Design the neck that carries an outdoor flowmeter's transmitter, 3,000 a year, on a horizontal 160 °C boss, touched only through a 4 mm insulating ring (54.6 mm outside), three M5 screws on a 42 mm circle (one on top) and a 2.5 mm O-ring round the 53.9 mm boss. Outward from the boss's end face, with angles from the top toward the outlet, it surrounds the boss's 30 mm nose, which ends at 32 mm, a 36 mm union nut at 20 to 39 mm (a 35 mm round up to 27 mm) and its socket spanner, and takes the transmitter's 58.9 mm foot, whose 20° cone starts at 19 mm; two clamp shoes, at 47 mm on radii of 44.5 to 47.4 mm, with M5 screws at 110° and 290° on an 82 mm circle; a 5 mm stop pin at 45° and 21.5 mm radius, reaching 25 mm; and an M12 vent plug underneath. Fitters lean on the transmitter with 250 N at 202 mm.

Heat from the boss and bending from the transmitter shape this part. It is die-cast in aluminium A380: at 3,000 a year one die forms the pockets, the flow arrow and two ears, and fits, seats, threads and screw holes are machined.

A 6 mm web lies on the insulating ring. The skirt stays 0.45 mm clear of the boss and holds the O-ring in a groove that squeezes it 20%.

The 59 mm socket ends in the foot's cone and leaves room for the spanner. Its 3 mm wall sees 250 N x 179 mm / 8,660 mm³ = 5.2 MPa. 

The stop pin sits in a boss 7.5 mm high on the web, which gives it 12.5 mm of grip; the web alone has 6.

The 95 mm flange is 10 mm thick at the shoe screws, two thread diameters. Between them, pockets leave a 4 mm floor, as a solid ring would cool slowly and turn porous.

CAD program (FreeCAD, mm):

```python
"""Adapter. z runs outward from the pipe's axis, with the boss's end face at z = 70; x points to the top, y to the outlet."""

import math
import FreeCAD as App
import Part
from FreeCAD import Vector

GROOVE_W = 3.4
GROOVE_DEPTH = 2
LEAD_W, LEAD_L = 1, 2  # lead-in for an O-ring
PLAY = 0.05  # a side, taken off each spigot
PIN_PRESS = 0.01  # the hole of the stop pin is reamed so much under its pin
STOCK = 0.5  # on the machined faces of die castings
SLOPE = math.tan(math.radians(1.2))  # draft of the long cores
BOSS_R = 27
BOSS_H = 70


def turned(degrees):
    return App.Placement(Vector(), App.Rotation(Vector(0, 0, 1), degrees))


def shifted(x, y, z):
    return App.Placement(Vector(x, y, z), App.Rotation())


NECK_SCREWS = [turned(turn).multVec(Vector(21, 0, 0)) for turn in (0, 120, 240)]
NECK_HOLE = 5.5
ADAPTER_R, ADAPTER_FROM, TABLE_R, TABLE_FROM, TABLE_Z = 32.5, 62, 47.5, 107, 117
SKIRT_R, BOSS_SEAL_Z, INSULATOR_T, WEB_T, WEB_R = 27.4, 64, 4, 6, 16  # it stands on an insulator and nowhere touches the hot boss
WEB_Z = BOSS_H + INSULATOR_T
SOCKET_R = 29.5
SOCKET_Z = 89
CONE_L, CONE = 4, math.tan(math.radians(20))  # the foot seats in a dry cone, which doubles the grip of the shoes and frees itself
SOCKET = [(SOCKET_R + LEAD_W, TABLE_Z), (SOCKET_R, TABLE_Z - LEAD_L), (SOCKET_R, SOCKET_Z + CONE_L), (SOCKET_R - (CONE_L + 1) * CONE, SOCKET_Z - 1), (BOSS_R - 1, SOCKET_Z - 1)]
SKIRT = [(SKIRT_R, ADAPTER_FROM), (SKIRT_R, WEB_Z), (WEB_R - 1, WEB_Z)]
VENT = Vector(-ADAPTER_R, 0, 81)
VENT_D = 12
VENT_TAP = 9.5
EAR = [(30, TABLE_FROM + 1), (47, TABLE_FROM + 1), (47, 88), (30, 73)]
EAR_T, EAR_HOLE, EAR_AT = 8, 6.5, (40.5, 95)
SHOE_TURN = 110
SHOE_SCREW_R = 41
SHOE_TAP = 5
HEEL_H = 0.5
SHOES = [turned(SHOE_TURN + turn) * shifted(0, 0, TABLE_Z + HEEL_H) for turn in (0, 180)]
STOP_R, STOP_TURN, STOP_D, STOP_L = 21.5, 45, 5, 20  # a pin in the adapter meets a rib in the transmitter's foot
STOP_IN = 12.5
STOP = turned(STOP_TURN) * shifted(STOP_R, 0, WEB_Z + STOP_IN + 1)
WALL = 4
SHARP = 0.002  # radius at which the rounding of a drafted inner corner starts
YZ = App.Rotation(Vector(1, 1, 1), 120)  # x to y, y to z, z to x


def outline(points):
    """A flat face through the points, with the corners rounded that name a radius."""
    corners = [Vector(p[0], 0, p[1]) for p in points]
    bends = []
    for i, point in enumerate(points):
        at = corners[i]
        if len(point) == 2:
            bends.append([at])
            continue
        radius = point[2]
        before = (corners[i - 1] - at).normalize()
        after = (corners[(i + 1) % len(corners)] - at).normalize()
        half = before.getAngle(after) / 2
        reach = radius / math.tan(half)
        middle = (before + after).normalize() * (radius / math.sin(half) - radius)
        bends.append([at + before * reach, at + middle, at + after * reach])
    edges = []
    for last, bend in zip(bends[-1:] + bends[:-1], bends):
        edges.append(Part.makeLine(last[-1], bend[0]))
        if len(bend) == 3:
            edges.append(Part.Arc(*bend).toShape())
    return Part.Face(Part.Wire(edges))


def revolved(profile):
    return outline(profile).revolve(Vector(0, 0, 0), Vector(0, 0, 1), 360)


def drafted(radius, z, height, slope=SLOPE):
    """A cone that narrows away from z, upward or downward."""
    length = abs(height)
    return Part.makeCone(radius, radius - slope * length, length, Vector(0, 0, z), Vector(0, 0, height / length))


def tapered(points, height, taper):
    """A prism on the XY plane that narrows upward; the points run anticlockwise."""
    inset = height * math.tan(math.radians(taper))
    low, high = [], []
    for before, at, after in zip(points[-1:] + points[:-1], points, points[1:] + points[:1]):
        n1 = Vector(before[1] - at[1], at[0] - before[0], 0).normalize()
        n2 = Vector(at[1] - after[1], after[0] - at[0], 0).normalize()
        corner = Vector(at[0], at[1], 0)
        low.append(corner)
        high.append(corner + (n1 + n2) * (inset / (1 + n1.dot(n2))) + Vector(0, 0, height))
    return Part.makeLoft([Part.makePolygon(p + p[:1]) for p in (low, high)], True, True)


def post(radius, width, length, height, taper):
    """A drafted round post with a rib towards +x; the draft rounds the inner corners between them."""
    half = width / 2
    x = math.sqrt(radius ** 2 - half ** 2)
    turn = (Vector(0, -1, 0) + Vector(-x, -half, 0) * (1 / radius)).normalize()

    def section(inset, z):
        scale = (radius - inset) / radius
        left = [
            Vector(length, half - inset, z),
            Vector(x, half - inset, z),
            Vector(x, half, z) + turn * inset,
            Vector(x * scale, half * scale, z),
        ]
        right = [Vector(p.x, -p.y, p.z) for p in left]
        return Part.Wire([
            Part.makeLine(left[0], left[1]),
            Part.Arc(left[1], left[2], left[3]).toShape(),
            Part.Arc(left[3], Vector(inset - radius, 0, z), right[3]).toShape(),
            Part.Arc(right[3], right[2], right[1]).toShape(),
            Part.makeLine(right[1], right[0]),
            Part.makeLine(right[0], left[0]),
        ])

    return Part.makeLoft([section(SHARP, 0), section(height * math.tan(math.radians(taper)), height)], True, True)


def hole(radius, depth, at, way=Vector(0, 0, -1)):
    """A drill that ends at the depth and also clears the space before the hole."""
    return Part.makeCylinder(radius, 2 * depth, at - way * depth, way)


def adapter_outside():
    top, end = TABLE_Z + STOCK, ADAPTER_FROM - STOCK
    body = revolved([(0, end - 0.4), (BOSS_R - 5, end - 0.4), (ADAPTER_R, end, 3), (ADAPTER_R, TABLE_FROM - 0.5, 1.5), (TABLE_R, TABLE_FROM, 1), (TABLE_R, top), (0, top)])

    # the ears and their holes have draft to both sides
    half = tapered(EAR[::-1], EAR_T / 2, 5)
    half = half.cut(Part.makeCone(EAR_HOLE / 2, EAR_HOLE / 2 + EAR_T * math.tan(math.radians(5)), EAR_T, Vector(*EAR_AT, 0)))
    ear = half.fuse(half.mirror(Vector(0, 0, 0), Vector(0, 0, 1)))
    ear = ear.transformed(App.Placement(Vector(), YZ).toMatrix())
    ears = [ear, ear.rotated(Vector(0, 0, 0), Vector(0, 0, 1), 180)]

    # arrow for the way of the flow
    arrow = tapered([(-6, -0.9), (1, -0.9), (1, -2.5), (7, 0), (1, 2.5), (1, 0.9), (-6, 0.9)], 1.5, 10)
    arrow = arrow.transformed(App.Placement(Vector(TABLE_R - 1, 0, (TABLE_FROM + TABLE_Z) / 2), YZ).toMatrix())
    return body.multiFuse([*ears, arrow]).removeSplitter()


def adapter_core():
    """The bore with the boss of the stop pin, two pockets in the flange, and leads for the shoe screws between them"""
    top, floor = TABLE_Z + STOCK, TABLE_FROM + WALL
    pockets = revolved([(34, top), (34.6, floor, 1), (42.4, floor, 1), (43, top)])
    leads = []
    for turn in (SHOE_TURN, SHOE_TURN + 180):
        place = turned(turn) * shifted(SHOE_SCREW_R, 0, floor) * turned(180)
        pockets = pockets.cut(post(SHOE_TAP + 0.5, 7, 10, top - floor, 3).transformed(place.toMatrix()))
        place = turned(turn) * shifted(SHOE_SCREW_R, 0, 0)
        leads.append(drafted(1.8, top, -8, 2 * SLOPE).transformed(place.toMatrix()))

    bore = revolved([(0, top), (SOCKET_R - 0.3, top), (SOCKET_R - 0.9, SOCKET_Z + CONE_L), (SKIRT_R, SOCKET_Z), (SKIRT_R - 0.3, WEB_Z + WEB_T, 0.5),
                     (WEB_R, WEB_Z + WEB_T), (WEB_R - 0.3, WEB_Z - STOCK), (0, WEB_Z - STOCK)])
    place = STOP * shifted(0, 0, WEB_T - STOP_IN - 1)
    bore = bore.cut(post(STOP_D, WALL + 1, 10, STOP_IN + 1 - WEB_T, 3).transformed(place.toMatrix()))
    pin = drafted(STOP_D / 2 - 0.3, 0, -STOP_IN - 1 - STOCK).transformed(STOP.toMatrix())
    return pockets.multiFuse([*leads, bore, pin])


adapter = adapter_outside().cut(adapter_core())
adapter = adapter.common(revolved([(TABLE_R + 5, TABLE_Z), *SOCKET, (WEB_R - 1, SOCKET_Z - 1), *SKIRT[::-1], (TABLE_R + 5, ADAPTER_FROM)]))
adapter = adapter.cut(Part.makeCylinder(BOSS_R + GROOVE_DEPTH - PLAY, GROOVE_W, Vector(0, 0, BOSS_SEAL_Z)))
for shoe in SHOES:
    adapter = adapter.cut(hole(SHOE_TAP / 2, 12, shoe.multVec(Vector(SHOE_SCREW_R, 0, 0))))
for screw in NECK_SCREWS:
    adapter = adapter.cut(hole(NECK_HOLE / 2, TABLE_Z, screw))
adapter = adapter.cut(hole((STOP_D - PIN_PRESS) / 2, STOP_L, STOP.Base))
adapter = adapter.cut(hole(VENT_D / 2, VENT_TAP, VENT, Vector(1, 0, 0)))
adapter = adapter.cut(hole((VENT_D - 1.5) / 2, ADAPTER_R, VENT, Vector(1, 0, 0)))

result = adapter.removeSplitter()
Part.show(result)
```
